A rotary actuator swings a paddle that folds carton flaps outward. The paddle hangs well away from the actuator, and this piece joins them.

- The actuator's socket is 16 mm in diameter and 24 mm deep. An M6 set screw grips 12 mm inside its mouth.
- It carries two stainless paddle arms of 4.8 mm plate, centred 235 and 325 mm from the mouth. Each ends in an open hollow of 8 mm radius, 12 mm high, which is welded against the side of this piece.
- Torque 2.7 N m. The paddle's tip is 85 mm from the axis and meets flaps between the two arms.
- The tip should not sag by more than about 1 mm.
- Card dust, drips and wiping.
- Make 80 a year.

The socket gives the diameter, so the question is whether 16 mm is stiff enough over this overhang. At the tip, 2.7 N m / 0.085 m = 32 N. It acts about 280 mm from the socket: 32 x 280 / 402 mm³ = 22 N/mm², and the bar bends about 0.4 mm. A solid bar will do; a tube would save little and give the set screw a poor seat.

Ground 304 bar fits the socket as bought, welds to stainless arms and needs no paint. It is sawn to 374 mm: 24 in the socket and 350 outside, which leaves about 23 mm beyond the second arm for its weld. There is no flat or keyway, so the paddle's angle can be set on the machine before the screw is tightened.

CAD program (OpenSCAD, mm):

```openscad
// Paddle shaft. It lies along y, in the machine's coordinates: the socket's mouth is at y = -700, and the paddle's arms lie toward +y.

$fn = 96;

WRIST = [-420, 1335];
CARTON_Y = WRIST[0];
CARRIAGE_Y = -765;
SLIDER_Y = CARRIAGE_Y + 26;

OPENER_HUB = 39;
OPENER_SOCKET = 24;

start = SLIDER_Y + OPENER_HUB - OPENER_SOCKET;

translate([0, start, 0])
    rotate([-90, 0, 0])
        cylinder(d = 16, h = CARTON_Y + 70 - start);
```
